Customers bolt their tools to this piece, at the moving end of an electric cylinder; it ties the push rod to two guide rods. Yearly need: 500.

Datum: rear face, on the push rod's axis.
- Push rod: collar Ø29 against the rear face, then an M16 × 1.5 stud 19.5 mm long. Its nut is 24 mm across flats and 14.8 mm high, and is tightened with a socket from the front.
- Guide rods: Ø16, ends tapped M8, at x ±57.5. Their spacing can be 0.33 mm off.
- Tool: flat back, four M8 threads on 134 × 46 mm, with its screws put in from behind.
- In an overrun another plate comes within 4 mm of the rear face, so no screw head may stand out there; nothing may stand out in front.
- Load: 4.5 kN push or pull between stud and tool screws. Indoor air.

Nothing may stand out at either face, so the plate has to be thick enough to swallow nut and screw heads. The stud's 19.5 mm settles it at 20 mm. It is milled from 6061, 152 × 64 mm, and anodised black.

The nut sits in a pocket Ø34 × 15.5 mm, wide enough for a socket, with 4.5 mm left under it. That web is the weak point: 4,500 N, 7 mm in from a rim π × 34 mm long, bends it to 87 MPa. The plate bends most across the pocket: 2,250 N × 67 mm on a section modulus of about 2,200 mm³ gives 68 MPa, a quarter of the alloy's yield.

The guide rods enter seats Ø16.4 × 4 mm. The 0.4 mm of play takes up the spacing error, and M8 screws from the front then clamp them. The stud's hole is Ø17 for the same reason. The tool screws' heads sink 8.6 mm into the rear face.

The model, in build123d:

```python
"""Tool plate."""

import math
from build123d import *

BREAK, LEAD_IN = 0.3, 0.5  # chamfers on edges and at seats
DRILL_POINT = 140
CLEAR = {4: 4.5, 5: 5.5, 6: 6.6, 8: 9}
COUNTERBORE = {4: (8, 4.4), 5: (10, 5.5), 6: (11, 7), 8: (15, 8.6)}


def grid(dx, dy):
    return [(-dx / 2, -dy / 2), (dx / 2, -dy / 2), (dx / 2, dy / 2), (-dx / 2, dy / 2)]


GUIDE_H = 64
GUIDE_R = 5
TOOL_W, TOOL_T = 152, 20
GUIDES = [(-57.5, 0), (57.5, 0)]
ROD_SEAT = 16.4
ROD_SEAT_DEPTH = 4
TOOL_HOLES = grid(134, 46)  # for M8 cap screws, whose heads sink into the rear face and so clear the guide plate
STUD_HOLE = 17
NUT_POCKET = (34, 15.5)


def section(outline):
    """Half section through the axis, from (diameter, z) corners."""
    with BuildSketch(Plane.XZ) as half:
        with BuildLine():
            Polyline([(d / 2, z) for d, z in outline], close=True)
        make_face()
    return half.sketch


def point_length(d):
    return d / 2 / math.tan(math.radians(DRILL_POINT / 2))


def hole(points, z, way, *steps, tip=False, mouth=BREAK):
    """Cuts stepped holes of (diameter, depth) from the face at z; way is +1 or -1 along Z."""
    outline, top = [(0, 0), (steps[0][0] + 2 * mouth, 0)], mouth
    for d, depth in steps:
        outline += [(d, top), (d, depth)]
        top = depth
    outline = [*dict.fromkeys(outline), (0, top + tip * point_length(steps[-1][0]))]
    cutter = Solid.revolve(section([(d, z + way * h) for d, h in outline]).face(), 360, Axis.Z)
    with Locations(*points):
        add(cutter, mode=Mode.SUBTRACT)


def end_edges(part):
    """The outer rims of a plate's two faces."""
    faces = part.faces().sort_by(Axis.Z)
    return faces[0].outer_wire().edges() + faces[-1].outer_wire().edges()


with BuildPart() as plate:
    with BuildSketch():
        RectangleRounded(TOOL_W, GUIDE_H, GUIDE_R)
    extrude(amount=TOOL_T)
    chamfer(end_edges(plate), BREAK)
    hole(TOOL_HOLES, 0, 1, COUNTERBORE[8], (CLEAR[8], TOOL_T))
    hole(GUIDES, 0, 1, (ROD_SEAT, ROD_SEAT_DEPTH), mouth=LEAD_IN)
    hole(GUIDES, TOOL_T, -1, COUNTERBORE[8], (CLEAR[8], TOOL_T))
    hole([(0, 0)], 0, 1, (STUD_HOLE, TOOL_T), mouth=LEAD_IN)
    hole([(0, 0)], TOOL_T, -1, NUT_POCKET)

result = plate.part
```
